- The brake master cylinder of a small vehicle bolts to the front of a 2 mm steel firewall. This part must keep its thrust from bending that sheet.
- Datum on the firewall: centre line and floor.
- Cylinder: axis 368 left, 395 up. Its flange is 80 wide, with M8 bolts 30 mm either side; the push rod needs a 24 mm hole.
- Thrust: 2.4 kN forward in a panic stop.
- Behind the firewall, two 6 mm pedal lugs are welded on at 256 and 384 left, from 455 to 525 up.
- Tapping screws of 6.3 mm come through the firewall from behind at 280 and 368 left, 186 and 335 up. They hold pedal stops and springs.
- Dirt and water from the front wheels. One per vehicle, 2,000 a year.

A flat 4 mm plate would not do. Treat it as a 480 mm beam held at its ends, with 2.4 kN at 375 mm: the moment is about 200 N·m. A strip 190 mm wide, less its holes, has a modulus near 395 mm³, so it would see about 500 MPa.

Folding the long edges forward cures that. The channel is 190 mm wide, 32 mm deep and 480 mm long, in 4 mm S355. At the cylinder's holes its modulus is about 2,200 mm³, and the stress falls to roughly 90 MPa.

It is laser cut, folded at 4 mm inner radius, welded to the firewall and powder coated. It runs from 20 to 500 mm up, so its top overlaps the pedal lugs by 45 mm and the thrust has a short way back to them. The flanges stand clear of the cylinder's flange. Four 7.5 mm holes let the tapping screws' points pass.

The model, in FreeCAD:

```python
"""Pedal channel."""

import FreeCAD as App
import Part
from FreeCAD import Vector


def grid(us, vs):
    return [(u, v) for u in us for v in vs]


CLEAR = 7.5
WALL_T = 2
CHANNEL_T = 4
PEDAL_Y = (368, 280)
PUSH_V = 395
RETURN_V = 335
STOP_V = 186
BRAKE_HOLES = [(PEDAL_Y[0] + u, PUSH_V, d) for u, d in ((0, 24), (-30, 9), (30, 9))]


def sized(spots, d):
    return [(u, v, d) for u, v in spots]


def block(x0, x1, y0, y1, z0, z1, r):
    """Block with its upright edges rounded on the +Y side."""
    box = Part.makeBox(x1 - x0, y1 - y0, z1 - z0, Vector(x0, y0, z0))
    edges = []
    for edge in box.Edges:
        a, b = [vertex.Point for vertex in edge.Vertexes]
        if abs(a.z - b.z) > 1e-6 and abs(a.y - y1) < 1e-6:
            edges.append(edge)
    return box.makeFillet(r, edges)


back = -WALL_T / 2 - CHANNEL_T
outside = block(244 - CHANNEL_T, 426 + CHANNEL_T, back - 28, back + CHANNEL_T, 20, 500, 4 + CHANNEL_T)
inside = block(244, 426, back - 28, back, 20, 500, 4)
channel = outside.cut(inside)

for u, v, d in BRAKE_HOLES + sized(grid(PEDAL_Y, (STOP_V, RETURN_V)), CLEAR):
    channel = channel.cut(
        Part.makeCylinder(d / 2, 16, Vector(u, back - 8, v), Vector(0, 1, 0))
    )

result = channel
Part.show(result)
```
